The moving body of a screw lift, linking guide block, ball nut and load bracket. Datum: screw axis, x = 0 at the carriage's middle, motor toward −x.

- Guide block: top at y 14.5, 50 wide, 54 long, reference side z −25; M4 threads 5.2 deep at x ±7.5, z ±14.5.
- Nut, on an 8 mm screw: body 14 × 12, flange 27 × 4 with flats 18 apart at y ±9, four M3 screws on a 21 circle at y ±5.25, z ±9.1. It must float 0.2 sideways until tightened from +x.
- Bracket on y −21: M4 at x ±20.5, z ±13; 3 mm dowels at x −18 and 19, z 20.5.
- Sensor flags on z ±26.5: M2.5 at x −3 and 15, y 7.5.
- End plates 90 apart; travel 32 between polyurethane bumpers, 10 × 8, two at each end. They need 2 mm of squeeze before the block hits.
- Thrust 792 N; tipping 61 N m.
- 300 a year.

Length follows from the stops. Each bumper is sunk 3.5 and stands 4.5 proud, so 90 − 32 − 2 × 4.5 = 49 mm. The bumper reaches 2 mm past the block's end, exactly the squeeze asked for. I put the bumpers level with the screw, where thrust doesn't tip the guide. Their seats narrow to 9.2 at the mouth and hold them without glue.

Under the carriage a 2 mm lip bears on the block's reference side; the opposite lip stands 0.3 clear. Four long M4 screws, sunk 10, pull it to the block.

The nut's flange lies in a pocket 7.5 deep, which swallows 4 of flange and 3 of screw head. Its body has a 14.5 bore, which gives the float. Width is 53, to suit the flags. Milled from 6061-T6: guide face, lip and nut seat in one set-up, on a machine with a rotary table, since they set the alignment: the nut's float takes up an offset, not a tilt. Anodised.

The model, in CadQuery:

```python
"""Carriage. Origin: on the screw axis, 44 mm from the carriage's middle toward the motor, so the brief's x = 0 is x = 44 here."""

import math
import cadquery as cq

BOTH = (1, -1)
PITCH = {2.5: 0.45, 3: 0.5, 4: 0.7}
CORE = {2.5: 2.05, 3: 2.5, 4: 3.3}
CLEAR = {2.5: 2.9, 3: 3.4, 4: 4.5}
CBORE = {2.5: 5, 3: 6, 4: 7.5}
RUN_OUT = 2  # pitches of drilled hole under a blind thread
LEAD_IN = 0.3
REAM_STOCK, REAM_RUN_OUT = 0.2, 0.6  # a blind reamed hole is drilled this much smaller and deeper
DOWEL_D = 3
DOWEL_DEPTH = 5.5


def circle_of(diameter, angles):
    return [(diameter / 2 * math.cos(math.radians(a)), diameter / 2 * math.sin(math.radians(a))) for a in angles]


def corners(a, b, centre=0):
    return [(centre + i * a / 2, j * b / 2) for i, j in ((1, 1), (-1, 1), (-1, -1), (1, -1))]


BASE_TOP = 30.5
GUIDE_H = 17
SEAT_Y = BASE_TOP + 1
DATUM_H = 2
BLOCK_X = 44
BLOCK_W = 50
BLOCK_Y = SEAT_Y - GUIDE_H
BLOCK_SCREWS = corners(15, 29, BLOCK_X)
NUT_D = 14
NUT_FLANGE_D = 27
NUT_FLATS = 18
NUT_SCREWS, NUT_THREAD = circle_of(21, (60, 120, 240, 300)), 7
FOOT_X = BLOCK_X
FOOT_Y = -21
FOOT_SCREWS = corners(41, 26, FOOT_X)
FOOT_THREAD, FOOT_DOWELS = 8.5, [(26, 20.5), (63, 20.5)]
CARRIAGE_L, CARRIAGE_W, CARRIAGE_STEP, CARRIAGE_STEP_H = 49, 53, 2, 4
LIP_Y, LIP_PLAY = BLOCK_Y + DATUM_H, 0.3  # the lip at +z stands clear of the block
CARRIAGE_NEAR, CARRIAGE_FAR = FOOT_X - CARRIAGE_L / 2, FOOT_X + CARRIAGE_L / 2
CARRIAGE_CBORE = 10
POCKET_DEPTH, POCKET_H, POCKET_W, POCKET_R = 7.5, NUT_FLATS + 1, NUT_FLANGE_D + 1, 4.5
NUT_X, NUT_BORE_DEPTH, SCREW_WAY_D = CARRIAGE_FAR - POCKET_DEPTH, 13, 11
NUT_BORE_D = NUT_D + 0.5  # the nut centres itself on the screw before its flange is tightened
BUMPER_D = 10
BUMPER_DEPTH = 3.5
BUMPERS = [(0, -20), (0, 20)]
BUMPER_LIP_D, BUMPER_LIP_L = BUMPER_D - 0.8, 1.5  # a ring at the seat's mouth bites into the bumper
FLAG_X = 50
FLAG_SCREW_Y = 7.5
FLAG_PITCH = 18
FLAG_THREAD = 6


def drill_depth(d, thread, run_out=RUN_OUT):
    return thread + run_out * PITCH[d]


def tapped_holes(body, face, spots, d, thread):
    body = body.copyWorkplane(face).pushPoints(spots).hole(d, thread)
    return body.pushPoints(spots).hole(CORE[d], drill_depth(d, thread))


def screw_holes(body, face, spots, d, cbore):
    return body.copyWorkplane(face).pushPoints(spots).cboreHole(CLEAR[d], CBORE[d], cbore)


def seats(body, face, spots, d, depth):
    """Reamed or bored holes with a lead-in."""
    cone = cq.Solid.makeCone(d / 2 + LEAD_IN, d / 2, LEAD_IN, cq.Vector(0, 0, 0), cq.Vector(0, 0, -1))
    body = body.copyWorkplane(face).pushPoints(spots).hole(d, depth)
    return body.pushPoints(spots).cutEach(lambda loc: cone.moved(loc), True)


def pin_holes(body, face, spots, d=DOWEL_D, depth=DOWEL_DEPTH):
    body = seats(body, face, spots, d, depth)
    return body.copyWorkplane(face).pushPoints(spots).hole(d - REAM_STOCK, depth + REAM_RUN_OUT)


carriage = (
    cq.Workplane("XZ", origin=(0, LIP_Y, 0))
    .moveTo(FOOT_X, 0)
    .rect(CARRIAGE_L, CARRIAGE_W)
    .extrude(LIP_Y - FOOT_Y)
    .moveTo(FOOT_X, LIP_PLAY / 2)
    .rect(CARRIAGE_L, BLOCK_W + LIP_PLAY)
    .cutBlind(DATUM_H)
    .moveTo(CARRIAGE_NEAR, 0)
    .rect(2 * CARRIAGE_STEP, CARRIAGE_W)
    .cutBlind(CARRIAGE_STEP_H)
)

nut_face = cq.Workplane("YZ", origin=(NUT_X, 0, 0))
pocket = nut_face.rect(POCKET_H, POCKET_W).extrude(POCKET_DEPTH).edges("|X").fillet(POCKET_R)
carriage = carriage.cut(pocket)

nut_face = cq.Workplane("YZ", origin=(NUT_X, 0, 0))
carriage = seats(carriage, nut_face, [(0, 0)], NUT_BORE_D, NUT_BORE_DEPTH)
carriage = carriage.copyWorkplane(nut_face).pushPoints([(0, 0)]).hole(SCREW_WAY_D)
carriage = tapped_holes(carriage, nut_face, NUT_SCREWS, 3, NUT_THREAD)

foot_face = cq.Workplane("XZ", origin=(0, FOOT_Y, 0))
carriage = screw_holes(carriage, foot_face, BLOCK_SCREWS, 4, CARRIAGE_CBORE)
carriage = tapped_holes(carriage, foot_face, FOOT_SCREWS, 4, FOOT_THREAD)
carriage = pin_holes(carriage, foot_face, FOOT_DOWELS)

for side in BOTH:
    end = FOOT_X + side * CARRIAGE_L / 2
    end_face = cq.Workplane(cq.Plane(origin=(end, 0, 0), xDir=(0, 1, 0), normal=(side, 0, 0)))
    carriage = seats(carriage, end_face, BUMPERS, BUMPER_LIP_D, BUMPER_DEPTH)
    carriage = (
        carriage.copyWorkplane(cq.Workplane("YZ", origin=(end - side * BUMPER_DEPTH, 0, 0)))
        .pushPoints(BUMPERS)
        .circle(BUMPER_D / 2)
        .cutBlind(side * (BUMPER_DEPTH - BUMPER_LIP_L))
    )
    flag_face = cq.Workplane(
        cq.Plane(origin=(FLAG_X, FLAG_SCREW_Y, side * CARRIAGE_W / 2), xDir=(1, 0, 0), normal=(0, 0, side))
    )
    flag_screws = [(way * FLAG_PITCH / 2, 0) for way in BOTH]
    carriage = tapped_holes(carriage, flag_face, flag_screws, 2.5, FLAG_THREAD)

result = carriage
```
